A spraying drone of 45 kg lands on two skids, each under a pair of legs. 1,200 skids a year are needed.

All sizes run from the skid's middle:
- Two leg fittings with 18.0 mm bores hold it between 44 and 100 mm on each side. An M4 bolt crosses each at 92 mm.
- A foam pad, 115 mm long with a 17 mm bore, is pushed on at each end and is all that touches the ground.
- A ribbed plug for a 15 mm bore is pressed 12 mm into each end and shuts it.
- The ground contact must reach at least 230 mm fore and aft, against tipping.
- In a 3 g landing each pad takes 333 N.
- Wet soil, fertiliser, stones. The fittings must slide on by hand, after finishing.
- As light as the load allows. The works can't machine carbon.

Everything that joins the skid goes on or in from its ends or crosses it, so a plain straight tube is enough: sawn to length and drilled twice.

At 524 mm it reaches 262 mm each way. The pad's middle is then 204.5 mm out and the fitting's middle at 72 mm. If the legs take none of the bending, a hard landing loads the tube between them with 333 N x 132.5 mm = 44 N m. With 17.9 mm outside and a 1.45 mm wall the section modulus is 285 mm³, which gives 155 MPa. 7075-T6 yields near 500 MPa, so there is a margin of about three for landings worse than the brief's.

The outside is ground 0.1 mm under the fittings' bore, so that they still slide on over the anodising, which protects the tube from soil and fertiliser. The two cross holes are 4.1 mm, close on the M4 bolts. They lie inside the fittings, outboard of the most bent stretch.

The model, in FreeCAD:

```python
"""Skid."""

import FreeCAD as App
import Part
from FreeCAD import Vector

SKID_D = 18
SKID_LENGTH = 524
LEG_Y = 72
LEG_WALL = 1.5
GROUND_OFF = 0.1                     # legs and skids are ground this far under their sockets
TEE_SKID_BOLT = 20
SIDES = (1, -1)


def rod(d, start, end):
    """A cylinder between two points."""
    way = end - start
    return Part.makeCylinder(d / 2, way.Length, start, way)


SKID = (SKID_D - GROUND_OFF, LEG_WALL - GROUND_OFF / 2, -SKID_LENGTH / 2, SKID_LENGTH / 2, [(4.1, side * (LEG_Y + TEE_SKID_BOLT)) for side in SIDES])


def tube(d, wall, start, end, holes):
    part = rod(d, Vector(start, 0, 0), Vector(end, 0, 0))
    part = part.cut(rod(d - 2 * wall, Vector(start, 0, 0), Vector(end, 0, 0)))
    for size, x in holes:
        part = part.cut(rod(size, Vector(x, d, 0), Vector(x, -d, 0)))
    return part


result = tube(*SKID)
Part.show(result)
```
